This lid closes a small junction box behind a robot arm's shoulder, out in the rain. Fitters open it whenever the arm's lead is unplugged.

Measure from the box's front outer face, on its midline, at the rim. The box is 81 mm long and 50 mm wide with 3 mm walls. A flat rubber gasket lies on the rim and is 0.8 mm thick once squeezed. M3 inserts sit at 5.5 and 68 mm from the front, 19 mm to each side.

A 4 mm sensor lead has to come in from above, 18 mm from the front on the midline. Its rubber grommet needs an 8 mm hole in a wall 5 mm thick.

The arm's two plates swing past at 28 mm from the midline, and a brace between them comes down to 18 mm above the rim. The shoulder's housing stands against the box's front face, as wide as the box, and rises 8.8 mm above the rim. There is no load but the gasket's. 100 a year.

The lid must press a gasket evenly with only four screws, up to 62.5 mm apart, so it needs stiffness more than strength. At 100 a year a mould doesn't pay, and sintered PA12 suits the pocketed shape.

I make it a plain slab, 80.5 × 50 × 8 mm, flush with the box at its sides and rear. With the gasket its top is 8.8 mm above the rim, well under the passing brace, and its sides stay 3 mm inside the arm plates. Its front stands 0.5 mm back from the box's. A flush front would have no gap to the shoulder's housing, and sintering can add 0.3 mm, so the lid could bind; the 0.5 mm takes that up with 0.2 mm to spare. The lid still covers 2.5 mm of the box's 3 mm wall.

The M3 heads sink into 6.5 mm counterbores, 3 mm deep, with 5 mm of nylon left below them. The through holes are 3.6 mm, a little wide for printed spacing.

The slab is too thick for the grommet. A 12 mm recess from below, 3 mm deep, leaves the 5 mm wall that it grips. The rear top edge is rounded to 6 mm.

The part in build123d (millimetres):

```python
"""Box lid. The box's front outer face is at x = 185, its rear toward +x; z = 0 is the lid's underside, 0.8 mm above the rim."""

from build123d import *

CLEARANCE = {2: 2.4, 3: 3.4, 4: 4.5, 5: 5.5, 6: 6.6, 8: 9}  # ISO 273 medium
GROMMET_HOLE = 8
GROMMET_WALL = 5
SIDES = (-1, 1)
BOX_X = (185, 266)
BOX_LID_T = 8
BOX_LID_GAP = 0.5  # to the shoulder's housing; sintering can add 0.3
BOX_LID_SINK = 3
BOX_LID_SCREWS = [(x, s * 19) for x in (190.5, 253) for s in SIDES]
CELL_AMPLIFIER_AT = (203, -2)
HOUSING_HALF = 25
Z = (0, 0, 1)
NZ = (0, 0, -1)
DOWN = (Align.CENTER, Align.CENTER, Align.MAX)


def at_z(points, z):
    return [(x, y, z) for x, y in points]


def holes(points, way, d, depth):
    """Plain holes; way points out of the face that they start in."""
    with Locations(*[Plane(origin=p, z_dir=way) for p in points]):
        Cylinder(d / 2, depth, align=DOWN, mode=Mode.SUBTRACT)


def block(x, y, z, mode=Mode.ADD):
    """A box between the limits x, y and z."""
    with Locations((sum(x) / 2, sum(y) / 2, sum(z) / 2)):
        Box(abs(x[1] - x[0]), abs(y[1] - y[0]), abs(z[1] - z[0]), mode=mode)


with BuildPart() as lid:
    block((BOX_X[0] + BOX_LID_GAP, BOX_X[1]), (-HOUSING_HALF, HOUSING_HALF), (0, BOX_LID_T))
    fillet(lid.edges().filter_by(Axis.Y).group_by(Axis.X)[-1].sort_by(Axis.Z)[-1], 6)
    holes(at_z(BOX_LID_SCREWS, BOX_LID_T), Z, CLEARANCE[3] + 0.2, BOX_LID_T)
    holes(at_z(BOX_LID_SCREWS, BOX_LID_T), Z, 6.5, BOX_LID_SINK)
    holes([(CELL_AMPLIFIER_AT[0], 0, BOX_LID_T)], Z, GROMMET_HOLE, BOX_LID_T)  # the load cell's lead
    holes([(CELL_AMPLIFIER_AT[0], 0, 0)], NZ, 12, BOX_LID_T - GROMMET_WALL)

result = lid.part
```
